One end of an ultra-high vacuum tee needs a CF40 flange that stays fast on its tube. All depths count from the front face. The mating flange takes six M6 bolts on a 58.7 mm circle, and ASTM E2734 asks for 69.85 ±0.75 mm across and 12.7 mm thick. Between the two lies a copper gasket, 48.15 x 37 x 2 mm, in a recess of 48.30 to 48.41 mm. It is bitten by an edge on 41.9 mm, 0.65 mm deep, with a 20° outer flank. The tube, 38.1 mm outside and 35 mm inside, ends 5.3 mm deep. Gasket load is about 46 kN, and bakeout is at 450 °C. Helium must reach the gasket's rim with the faces shut, and no gap may trap gas on the vacuum side. The shop turns 1,500 a year without face-grooving tools.

The seal decides the order of work. I turn the flange from 304L bar in two chuckings, back and socket first, then face, recess and knife edge together so that the edge's depth is true to the face. At 0.65 mm deep, it sinks (2 - 1.3) / 2 = 0.35 mm into the copper.

Only a small boring bar fits the 48.35 mm recess, so a 0.8 mm flat stays at the foot of its wall. It lies 1.53 mm deep; the gasket reaches 1.0 mm and clears it.

The tube enters a 38.35 mm socket from behind and is welded from the bore, which keeps the socket's gap on the air side. Six 6.8 mm holes leave 2 mm of steel to the 69.5 mm rim. Midway between holes, two opposite grooves 1.5 mm wide fall from 1.1 mm deep at the recess to 3 mm at the rim and let helium in.

CAD program (build123d, mm):

```python
"""Fixed flange."""

from math import radians, tan
from build123d import *

FLANGE_D = 69.5  # under ISO's nominal 69.9, within ASTM's 69.85 +-0.75
FLANGE_T = 12.7
BOLT_CIRCLE = 58.7
BOLT_HOLE = 6.8
BOLTS = 6
RECESS_D = 48.35  # centres the copper gasket
KNIFE_D = 41.9
KNIFE_DEPTH = 0.65
OUTER_FLANK = 20  # degrees to the face
INNER_FLANK = 30  # degrees to the axis
FLOOR_DEPTH = 1.2
TOOL_LAND = 0.8  # flat at the foot of the fixed flange's recess wall, below the gasket
GROOVE_W = 1.5
GROOVE_DEPTH = 3  # at the rim
GROOVE_SLOPE = 10
FIRST_HOLE = 180 / BOLTS  # degrees from a groove
RIM_CHAMFER = 0.5
EDGE_BREAK = 0.25
TUBE_D = 38.1
BORE = 35  # cleans up in 40 x 3 stock, so the wall is 1.55 where inch tube has 1.65
SOCKET_D = TUBE_D + 0.25  # takes the tube after the branch is welded
TUBE_SEAT = 5.3  # front face to the tube's end, under the inside weld


def knife_edge(outer_d):
    """(r, z) of the sealing face: floor, steep inner flank, tip, sloping outer flank."""
    tip = KNIFE_D / 2
    foot = tip - (FLOOR_DEPTH - KNIFE_DEPTH) * tan(radians(INNER_FLANK))
    fall = (outer_d / 2 - tip) * tan(radians(OUTER_FLANK))
    return [(BORE / 2, -FLOOR_DEPTH), (foot, -FLOOR_DEPTH), (tip, -KNIFE_DEPTH), (outer_d / 2, -KNIFE_DEPTH - fall)]


def bolted_disc(inside):
    """A flange disc round an (r, z) inner profile, with its face on z = 0."""
    rim = FLANGE_D / 2
    with BuildPart() as disc:
        with BuildSketch(Plane.XZ) as section:
            Polygon(*inside, (RECESS_D / 2, 0), (rim, 0), (rim, -FLANGE_T), align=None)
            chamfer(section.vertices().group_by(Axis.X)[-1], RIM_CHAMFER)
            back, *_, face = section.vertices().group_by(Axis.Y)
            chamfer([side.sort_by(Axis.X)[0] for side in (back, face)], EDGE_BREAK)
        revolve(axis=Axis.Z)
        with PolarLocations(BOLT_CIRCLE / 2, BOLTS, FIRST_HOLE):
            Hole(BOLT_HOLE / 2)
        chamfer(disc.edges(Select.LAST).filter_by(GeomType.CIRCLE), EDGE_BREAK)
        with BuildSketch(Plane.XZ):
            run_out = rim - GROOVE_DEPTH / tan(radians(GROOVE_SLOPE))
            Polygon((run_out, 0), (rim, -GROOVE_DEPTH), (rim, 0), align=None)
            mirror(about=Plane.YZ)
        extrude(amount=GROOVE_W / 2, both=True, mode=Mode.SUBTRACT)
    return disc.part


socket = [(SOCKET_D / 2, -FLANGE_T), (SOCKET_D / 2, -TUBE_SEAT), (BORE / 2, -TUBE_SEAT)]
seal = knife_edge(RECESS_D - 2 * TOOL_LAND)

result = bolted_disc(socket + seal + [(RECESS_D / 2, seal[-1][1])])
```
